Six earth cables from the site, with M8 lugs, have to meet at one place low on the panel's rear wall. Please design the conductor that joins them to each other and to the enclosure.

Two M8 studs stand on the wall 266 mm apart on a level line. Spacers 18 mm across hold the conductor's back 22 mm off the wall, and each stud passes through and takes a nut in front. All six cables connect between the studs. Their bolts have washers 18 mm across and are drawn from the front, since no spanner gets behind.

Only leakage current flows in normal service. In an earth fault it may see 10 kA until the site's current-limiting fuses or breaker clear. The place is indoors, at 0 to 40 °C. Quantity: one per panel, 600 a year.

Fault current sets the section, and access sets the holes. The bar is 291 x 30 x 5 mm ETP copper, laser-cut, deburred, and tinned so that the lugs keep clean contact.

Six ways between studs 266 mm apart divide the length into seven equal steps of 38 mm. That leaves 20 mm between neighbouring 18 mm washers.

The six cable holes are reamed to 10.5 mm for M8 clinch nuts in the rear face, so each lug is bolted from the front. The nuts stand 5.5 mm proud, well inside the 22 mm gap. The two end holes are plain, 9 mm, for the studs.

The weakest section is at a nut hole: 10,000 / (19.5 x 5) = 103 A/mm². That would heat the copper by roughly 60 K in a full second, and current-limiting protection clears much sooner.

CAD program (build123d, mm):

```python
"""Earth bar."""

import math
from build123d import *

BAR_THICK = 5
BAR_WIDE = 30
BAR_CORNER = 2.5
LAP_END = 12.5  # from a stud's middle to the bar's end
SPRING_PIN = (3, 5, 12)
EARTH_PITCH = 38
EARTH_WAYS = 6
CLEARANCE = {3.5: 4, 4: 4.5, 4.2: 4.8, 5: 5.5, 6: 6.6, 8: 9, 10: 11}
CLINCH = {4: (5.4, 7.9, 2), 5: (6.4, 8.7, 2), 6: (8.7, 11, 4), 8: (10.5, 12.7, 5.5)}  # hole, body, height
BAR_HOLE = CLEARANCE | {"nut": CLINCH[8][0], "pin": SPRING_PIN[1]}  # "nut" is the hole for a clinch nut M8, which takes a lug's bolt


def outline(points, radius=0):
    """A polygon whose corners are rounded: all by one radius, or each by its own."""
    radii = radius if isinstance(radius, list) else [radius] * len(points)
    leftward = sum(a[0] * b[1] - a[1] * b[0] for a, b in zip(points, points[1:] + points[:1])) > 0
    with BuildSketch(mode=Mode.PRIVATE) as shape:
        Polygon(*(points if leftward else points[::-1]), align=None)
        for r in sorted(set(radii) - {0}):
            corners = [p for p, own in zip(points, radii) if own == r]
            fillet([v for v in shape.vertices() if any(math.dist((v.X, v.Y), p) < 1e-6 for p in corners)], r)
    return shape.sketch


def oblong(x0, x1, y0, y1, radius=0):
    return outline([(x0, y0), (x1, y0), (x1, y1), (x0, y1)], radius)


def flat(shape, thick, holes=()):
    """A flat piece on z = 0 with round holes (x, y, diameter)."""
    with BuildPart() as piece:
        with BuildSketch():
            add(shape)
            for x, y, d in holes:
                with Locations((x, y)):
                    Circle(d / 2, mode=Mode.SUBTRACT)
        extrude(amount=thick)
    return piece.part


width = BAR_WIDE
holes = [(k * EARTH_PITCH, hole) for k, hole in enumerate([8, *["nut"] * EARTH_WAYS, 8])]
end = LAP_END

shape = oblong(-width / 2, width / 2, -LAP_END, holes[-1][0] + end, BAR_CORNER)

result = flat(shape, BAR_THICK, [(0, y, BAR_HOLE[thread]) for y, thread in holes])
```
